When a pool robot's pump stops, the dirt in its canister must not fall back out through the inlet in the floor. We want a one-way closure there that works by the flow alone.

All in mm from the pool floor that the robot stands on, mid-width and midway between the axles, y rearward and z up. The opening spans x ±96 and y −119 to −95, and the canister's floor round it lies at about z 54. Ahead of it, three bosses end at y −123, at x −80, 0 and 80, z 63, for 2.9 screws put in from the rear. The side walls stand at x ±109 and the canister's rear joint at y −88.

In use 16 m³ of water an hour comes up through the opening, carrying leaves and grit. The water is chlorinated. One per robot, 5,000 a year.

A hinge with a pin would jam with grit, so the flap bends instead. It is one soft TPE strip with an L-shaped section: the upright leg is screwed to the bosses, and the other leg lies over the opening.

The section is the same along the whole length, so it is extruded, cut to 202 mm and drilled with three 3.2 mm holes. No mould is needed.

The leaf is 2 mm thick at its root and thins to 1.2 mm at the tip, so it lifts easily in the flow. It reaches back to y −88.8, about 6 mm past the opening's rear edge and just short of the joint. At each end it overlaps by 5 mm and stays 8 mm off the side wall. When the flow stops, the leaf falls back on the floor, and the dirt above presses it shut.

The model, in build123d:

```python
"""Inlet flap."""

import math
from build123d import *

DRAFT = 1
CLEAR = 4.4
FLAP_SCREWS, FLAP_Y = [(-80, 63), (0, 63), (80, 63)], -123
FLAP, FLAP_HALF = [(FLAP_Y, 54.5), (-88.8, 53.9), (-88.8, 55.1), (FLAP_Y + 2, 56.5), (FLAP_Y + 2, 68), (FLAP_Y, 68)], 101  # it lifts with the flow and shuts the inlet when the pump stops
SUB = Mode.SUBTRACT
SIDEWAYS = Plane.YZ  # outlines in y and z, drawn out along x
ENDWAYS = Plane((0, 0, 0), (1, 0, 0), (0, -1, 0))  # outlines in x and z, drawn out toward the front


def lean(height, draft=DRAFT):
    return abs(height) * math.tan(math.radians(draft))


def inset(points, by):
    """An outline (x, y) or (x, y, corner radius), moved inward."""
    turn = math.copysign(1, sum(a[0] * b[1] - a[1] * b[0] for a, b in zip(points, points[1:] + points[:1])))
    moved = []
    for a, p, b in zip(points[-1:] + points[:-1], points, points[1:] + points[:1]):
        u, v = Vector(p[0] - a[0], p[1] - a[1]).normalized(), Vector(b[0] - p[0], b[1] - p[1]).normalized()
        step, r = (u + v) * (turn * by / (1 + u.dot(v))), p[2] if len(p) > 2 else 0
        moved.append((p[0] - step.Y, p[1] + step.X, r and max(r - by * turn * math.copysign(1, u.cross(v).Z), 0.4)))
    return moved


def loop(points, z):
    """A closed wire round an outline, with its corners rounded; z is one height, or one for each corner."""
    spots = [Vector(p[0], p[1], h) for p, h in zip(points, z if isinstance(z, list) else [z] * len(points))]
    bends = []
    for a, p, b, given in zip(spots[-1:] + spots[:-1], spots, spots[1:] + spots[:1], points):
        if len(given) < 3 or not given[2]:
            bends.append((p, p, p))
            continue
        u, v = (a - p).normalized(), (b - p).normalized()
        reach, half = given[2] / math.tan(math.radians(Vector(u.X, u.Y).get_angle(Vector(v.X, v.Y))) / 2), math.radians(u.get_angle(v)) / 2
        bends.append((p + u * reach, p + (u + v).normalized() * (reach * (1 - math.sin(half)) / math.cos(half)), p + v * reach))
    edges = []
    for bend, following in zip(bends, bends[1:] + bends[:1]):
        if bend[0] is not bend[2]:
            edges.append(Edge.make_three_point_arc(*bend))
        if (following[0] - bend[2]).length > 1e-5:
            edges.append(Edge.make_line(bend[2], following[0]))
    return Wire(edges)


def stack(*levels, on=Plane.XY):
    """A solid ruled through outlines, each given as (outline, height)."""
    return Solid.make_loft([loop(*level) for level in levels], ruled=True).moved(on.location)


def prism(points, z0, z1, draft=DRAFT, on=Plane.XY):
    """An outline at z0, drawn out to z1 and narrowing by the draft (widening, if that is negative)."""
    if draft:
        return stack((points, z0), (inset(points, lean(z1 - z0, draft)), z1), on=on)
    with BuildPart() as straight:
        extrude(Face(loop(points, z0)), z1 - z0, dir=(0, 0, 1))
    return straight.solid().moved(on.location)


def turned(profile, at=(0, 0), on=Plane.XY):
    """A profile (radius, height), revolved."""
    with BuildPart() as round_part:
        revolve(Face(loop(profile, 0).moved(Plane.XZ.location)), Axis.Z)
    return round_part.solid().moved(on.location * Location(at[:2]))


def peg(d, z0, z1, at=(0, 0), draft=DRAFT, on=Plane.XY):
    """A round boss or core pin: d across at z0, narrowing toward z1."""
    return turned([(0, z0), (d / 2, z0), (d / 2 - lean(z1 - z0, draft), z1), (0, z1)], at, on)


def hole(at, z0, z1, d=CLEAR, on=Plane.XY):
    return peg(d, z0, z1, at, 0, on)


def sideways(section, half=200):
    return prism(section, -half, half, 0, SIDEWAYS)


with BuildPart() as flap:
    add(sideways(FLAP, FLAP_HALF))
    add([hole(at, -FLAP_Y - 3, -FLAP_Y + 1, 3.2, ENDWAYS) for at in FLAP_SCREWS], mode=SUB)

result = flap.part
```
